Disposable tips are pushed onto this part and stripped off it, thousands of times. It also carries air to the tip and must conduct, because the tip serves as a liquid sensor.

Datum: the lower face of the barrel above. The barrel has an M4 thread from 1.4 to 9.4 mm up, where its air chamber begins. Below the thread is a recess, 5.6 mm across and 1.4 mm deep, with a 4 x 1 mm O-ring that seals on your part. A contact tag, 0.3 mm thick and 8 mm across, is to be clamped against the barrel's face. Your lower end belongs 17 mm below the datum.

The tip's mouth is 5 mm. To strip it, the part slides sideways into a slot 5.8 mm wide in a 3 mm plate, then rises. Push: 31.5 N in use, 65.5 N at most. 300 a year.

Wear, conduction and contact with wet tips call for stainless steel; 303 turns well. All diameters share one axis, so it is turned from bar and drilled from both ends.

Above a chamfer of 0.4 mm, the cone grows from 4.2 to 5.3 mm over 7.6 mm. A 5 mm mouth therefore grips about 6 mm up, with room for tips that vary. Above it a 5.3 mm shank runs straight for 7.2 mm, long enough for the 3 mm stripping plate, with 0.25 mm free on each side of the slot.

An 8 mm collar clamps the contact tag and takes the push, so the thread does not. If the part were round all over, a spanner would find no hold to tighten it on the tag, and pliers would score the cone. The collar therefore has two flats, 7 mm across, milled after the turning. They still cover the 5.6 mm recess, with 0.7 mm to spare on each side. The 4 mm stem stays plain where the O-ring sits: the gap of 0.8 mm squeezes the 1 mm cord by a fifth. Above that it is threaded M4.

The air bore is 1.5 mm for the first 10 mm, then 2.1 mm. A narrow bore keeps the trapped air small, and the wider upper part spares a long thin drill.

The model, in FreeCAD:

```python
"""Tip hub. z points up from its lower end; the brief's datum, the barrel's lower face, is at z = 17."""

import FreeCAD as App
import Part
from FreeCAD import Vector

LEAD_IN = 0.4
HUB_CONE, HUB_BORE, HUB_COLLAR, HUB_THREAD, HUB_TOP = (4.2, 5.3, 8), (1.5, 10, 2.1), (8, 15.2, 16.7), 4, 26.4  # the cone takes a 200 uL tip's mouth
HUB_FLATS = 7  # across the collar, for a spanner


def spin(*corners):
    """A half section (radius, z) revolved about z."""
    points = [Vector(0, radius, z) for radius, z in corners]
    face = Part.Face(Part.makePolygon(points + points[:1]))
    return face.revolve(Vector(0, 0, 0), Vector(0, 0, 1), 360)


(nose, shank, cone), (collar, collar_low, collar_top), thread = HUB_CONE, HUB_COLLAR, HUB_THREAD / 2
fine, fine_l, wide = HUB_BORE
hub = spin((fine / 2, 0), (nose / 2 - LEAD_IN, 0), (nose / 2, LEAD_IN), (shank / 2, cone), (shank / 2, collar_low), (collar / 2, collar_low), (collar / 2, collar_top),
           (thread, collar_top), (thread, HUB_TOP - 0.5), (thread - 0.5, HUB_TOP),
           (wide / 2, HUB_TOP), (wide / 2, fine_l), (fine / 2, fine_l))
for y in (-HUB_FLATS / 2 - collar, HUB_FLATS / 2):
    hub = hub.cut(Part.makeBox(collar, collar, HUB_TOP, Vector(-collar / 2, y, 0)))  # only the collar is wide enough to be cut

result = hub.removeSplitter()
Part.show(result)
```
